Inside the clear, stretchy cover of a demonstration hand's thumb, a resistive sensor must feel touch on the back and measure how far the joints bend. From the first hinge pin, joints lie at 0, 21.5 and 37 mm, and the first two bend 45°; the third segment hangs 27° below the cover, out of reach. Each joint has an open slit from 2.7 to 5.7 mm ahead of its pin. The cover's inside is a half round of 6.4 mm radius with straight flanks, by which alone it is bonded to the thumb, and foils on the segments reach 6.09 mm. Fine wires come up at the middle of the back, at −4.5, 17 and 32.5 mm, and allow six connections in all. It works in dry rooms at up to 37 °C, and five are needed a year.

The sensor is a single track, because six connections can then divide it into stretches that each span no more than one joint. It is carbon-filled silicone, whose resistance follows strain and which stretches with the cover. The track is 0.3 mm thick, which just fits between cover and foils, and 0.45 mm wide.

It starts on one flank at the root, runs out along one side of the crown and returns on the other. Six pairs of rows on the first segment and four on the second feel touch. Only two lanes, 1.6 to 1.9 mm to each side of the crown, cross the slits, so bending stretches them most and the touch rows less. A reading that takes in both can't tell a touch from a bend. So the connections must sit beside the crown at 0.8, 7, 20 and 28.5 mm on one side, where they read each joint's lane alone, and at 7 and 28.5 mm on the other. There one stretch still holds a lane and touch rows, and the first side's lane tells how much of its change is bending. The rows on the root are then not read. The track ends before the third joint's slit, so that joint has no gauge.

The rows are horseshoes at 1.3 mm steps, which open as the cover stretches. At 2.6 mm row pitch, facing crests stay about 0.45 mm apart.

A laser cuts it flat on a carrier, which keeps the limp track in shape until it is bonded.

CAD program (CadQuery, mm):

```python
"""Thumb mesh."""

import math
import cadquery as cq

FINGER_W = 12
REAR = 5.7
SHORT, TIP = 15.5, 22.5
PEG_PROUD = 0.4
PEG_L = FINGER_W + 2 * PEG_PROUD
LENGTHS = {"Thumb base": 21.5, "Short segment": SHORT, "Hooked tip": TIP}
ROWS = {"Thumb base": 6, "Short segment": 4, "Hooked tip": 0}  # rows of mesh on each segment
MESH_T = 0.3
TRACK_W = 0.45
WAVE, WAVE_LEAN, ROW_PITCH = 1.3, 15, 2.6  # a mesh's horseshoes: their step along a row, and degrees past a half turn at each end; from row to row
SKIN_R = PEG_L / 2  # inside a digit's sheet, whose flanks are bonded to the ends of the pegs
ROOT_ROW = 0.8
MESH_R = SKIN_R - MESH_T
MESH_LANE, MESH_WAVES, ROOT_WAVES = 1.3, 6, 10  # a digit's mesh runs out and back beside the crown, in rows this many horseshoes long; its first and last


def polar(r, degrees):
    return r * math.cos(math.radians(degrees)), r * math.sin(math.radians(degrees))


def along(arc, share, aside=0):
    """The point at this share of an arc, and this far to its left."""
    start, heading, length, full_turn = arc
    turn = full_turn * share
    chord = length * share * (math.sin(math.radians(turn / 2)) / math.radians(turn / 2) if turn else 1)
    return [sum(v) for v in zip(start, polar(chord, heading + turn / 2), polar(aside, heading + turn + 90))]


def tangent_arcs(nodes, heading):
    """A smooth line in the flat, with one arc or straight from each node to the next: its start, heading, length and turn."""
    arcs = []
    for a, b in zip(nodes, nodes[1:]):
        half = round((math.degrees(math.atan2(b[1] - a[1], b[0] - a[0])) - heading + 180) % 360 - 180, 6)
        length = math.dist(a, b) * (math.radians(half) / math.sin(math.radians(half)) if half else 1)
        arcs.append((a, heading, length, 2 * half))
        heading += 2 * half
    return arcs


def track(arcs, lay):
    """A track of film along these arcs; lay(x, y, height) drapes the flat."""
    corners = [(TRACK_W / 2, 0), (TRACK_W / 2, MESH_T), (-TRACK_W / 2, MESH_T), (-TRACK_W / 2, 0)]
    faces, ends = [], []
    for k in range(0, len(arcs), MESH_WAVES):
        run = arcs[k:k + MESH_WAVES]
        spots, steps, done = [(run[0], 0)], [0.0], 0.0
        for arc in run:
            length = arc[2]
            n = max(5, round(length / 0.7))
            spots += [(arc, j / n) for j in range(1, n + 1)]
            steps += [done + length * j / n for j in range(1, n + 1)]
            done += length
        rails = [
            cq.Edge.makeSpline([cq.Vector(*lay(*along(arc, share, aside), high)) for arc, share in spots], parameters=steps)
            for aside, high in corners
        ]
        faces += [cq.Face.makeRuledSurface(a, b) for a, b in zip(rails, [*rails[1:], rails[0]])]
        ends += [[rail.startPoint() for rail in rails], [rail.endPoint() for rail in rails]]
    for a, b, c, d in (ends[0], ends[-1]):
        faces.append(cq.Face.makeRuledSurface(cq.Edge.makeLine(a, b), cq.Edge.makeLine(d, c)))
    return cq.Solid.makeSolid(cq.Shell.makeShell(faces)).fix()


def over_digit(x, y, high):
    """A point of a mesh's flat, whose Y runs round from the crown, as it lies inside a digit's sheet."""
    middle = MESH_R + MESH_T / 2
    turn = max(-math.pi / 2, min(math.pi / 2, y / middle))
    return x, (MESH_R + high) * math.sin(turn), (MESH_R + high) * math.cos(turn) - abs(y - turn * middle)


def digit_rows():
    """X of a digit's rows: one on its root, and pairs on each segment that the mesh reaches. Only the two lanes beside the crown cross the joints, as their gauges."""
    rows, pin = [ROOT_ROW], 0
    for name, count in ROWS.items():
        rows += [pin + REAR + WAVE + k * ROW_PITCH for k in range(count)]
        pin += LENGTHS[name]
    return rows


def mesh_arcs():
    """From one flank of the root to the last row, and back on the other side of the crown."""
    out = []
    for k, x in enumerate(digit_rows()):
        row = [MESH_LANE + j * WAVE for j in range((MESH_WAVES if k else ROOT_WAVES) + 1)]
        out += [(x, y) for y in (row if k % 2 else row[::-1])]
    return tangent_arcs([*out, *[(x, -y) for x, y in out[::-1]]], WAVE_LEAN)


result = cq.Workplane(obj=track(mesh_arcs(), over_digit))
```
